The patient's left foot stands on this piece in a powered walking frame. It hangs from an ankle fork on the outer side of the foot.

- Datum: underside of the standing surface, at the foot's middle, under the ankle; x outward, y rearward.
- Fork: a flat face at x = 75, 48 mm wide, reaching down to 10 mm above the datum. From 58 mm up, the fork's inner cheek juts 10 mm inward from this face, so end below it. Two M8 screws at y = 0, at heights 29 and 47.
- Heel cup: M4 threads at (±46, 45) and (0, 91).
- Instep straps: M4 threads at x = ±43, y = -68 and -42.
- A rubber sole is glued underneath.
- The other foot's middle may come as near as 176 mm on the inner side, so stay within 80 mm of this foot's middle there.
- Load: 1,000 N on the foot at every step.
- 150 a year.

The foot stands 71 mm inboard of its support, so each step bends the corner with 71 N m. A separate bracket would put screws or a weld in exactly that corner. One piece of 8 mm sheet, laser cut and bent up once, avoids both. 5052-H32 takes the bend, here with a 12 mm inner radius. Bending pulls holes oval that lie within two thicknesses, 16 mm, of the bend. The lower screw hole ends 4.5 mm from it, and the outer M4 holes at y = 45 and -42 end 7 and 10 mm from it, so these three are drilled after bending.

The upright tab is 110 mm wide at the bend, where 71,000 / (110 x 8² / 6) gives 61 MPa. A round 12 mm relief at each end of the bend avoids a sharp notch. From 24 mm up, the tab narrows to the fork's 48 mm at its top, 57 mm high. Across the lower screw hole 92 mm of metal remain, at 73 MPa.

The inside of the bend sees more than these averages, close to what this alloy bears for long, so it needs a fatigue test.

The standing surface is 110 mm wide and reaches 145 mm forward and 100 mm back, with rounded corners.

The model, in CadQuery:

```python
"""Left foot plate."""

import cadquery as cq

SIDES = (-1, 1)  # the tab's front edge, then its rear edge; forward is -y
HIP_X = 211
STIRRUP_W = 48
STIRRUP_Z = 3
ANKLE_HEIGHT, FOOT_X, FOOT_W, TOE, HEEL, FOOT_T, FOOT_BEND_R, TAB_H, SOLE_T = 90, 139, 110, 145, 100, 8, 12, 57, 6
TAB_W, TAB_KNEE, TAB_RELIEF_D = 110, 24, 12  # the tab that is bent up to the stirrup, and the round relief at each end of its bend
HEEL_R = 45
INSTEP_Y = -55
TAB_X = HIP_X + STIRRUP_Z - FOOT_X
CLEARANCE = {2: 2.4, 2.5: 2.9, 3: 3.4, 4: 4.5, 5: 5.5, 6: 6.6, 8: 9}


def grid(xs, ys):
    return [(x, y) for x in xs for y in ys]


def both(offset, about=0):
    return about - offset, about + offset


TAB_HOLES = grid((37, 55), [0])
TAB_RELIEFS = grid([TAB_X - FOOT_T - FOOT_BEND_R], both((TAB_W + TAB_RELIEF_D) / 2))
HEEL_HOLES = [(-46, 45), (46, 45), (0, HEEL - 9)]
INSTEP_HOLES = grid(both(43), both(13, INSTEP_Y))

sole = (
    cq.Workplane("XY")
    .moveTo(0, (HEEL - TOE) / 2)
    .rect(FOOT_W, HEEL + TOE)
    .extrude(FOOT_T)
    .edges("|Z and <Y")
    .fillet(30)
    .edges("|Z and >Y")
    .fillet(HEEL_R)
    .cut(cq.Workplane("XY").pushPoints(TAB_RELIEFS).circle(TAB_RELIEF_D / 2).extrude(FOOT_T))
)

tab = (
    cq.Workplane("XZ")
    .moveTo(0, 0)
    .lineTo(TAB_X - FOOT_T - FOOT_BEND_R, 0)
    .tangentArcPoint((TAB_X, FOOT_T + FOOT_BEND_R), relative=False)
    .lineTo(TAB_X, TAB_H)
    .lineTo(TAB_X - FOOT_T, TAB_H)
    .lineTo(TAB_X - FOOT_T, FOOT_T + FOOT_BEND_R)
    .tangentArcPoint((TAB_X - FOOT_T - FOOT_BEND_R, FOOT_T), relative=False)
    .lineTo(0, FOOT_T)
    .close()
    .extrude(TAB_W / 2, both=True)
)
for side in SIDES:  # the tab narrows from the bend to the stirrup's width
    tab = tab.cut(
        cq.Workplane("YZ")
        .polyline([(side * TAB_W / 2, TAB_KNEE), (side * TAB_W / 2, TAB_H), (side * STIRRUP_W / 2, TAB_H)])
        .close()
        .extrude(TAB_X)
    )

tab_holes = (
    cq.Workplane("YZ", origin=(TAB_X - FOOT_T, 0, 0))
    .pushPoints([(y, ANKLE_HEIGHT - SOLE_T - x) for x, y in TAB_HOLES])
    .circle(CLEARANCE[8] / 2)
    .extrude(FOOT_T)
)
sole_holes = cq.Workplane("XY").pushPoints(HEEL_HOLES + INSTEP_HOLES).circle(4 / 2).extrude(FOOT_T)

result = sole.union(tab).cut(tab_holes).cut(sole_holes)
```
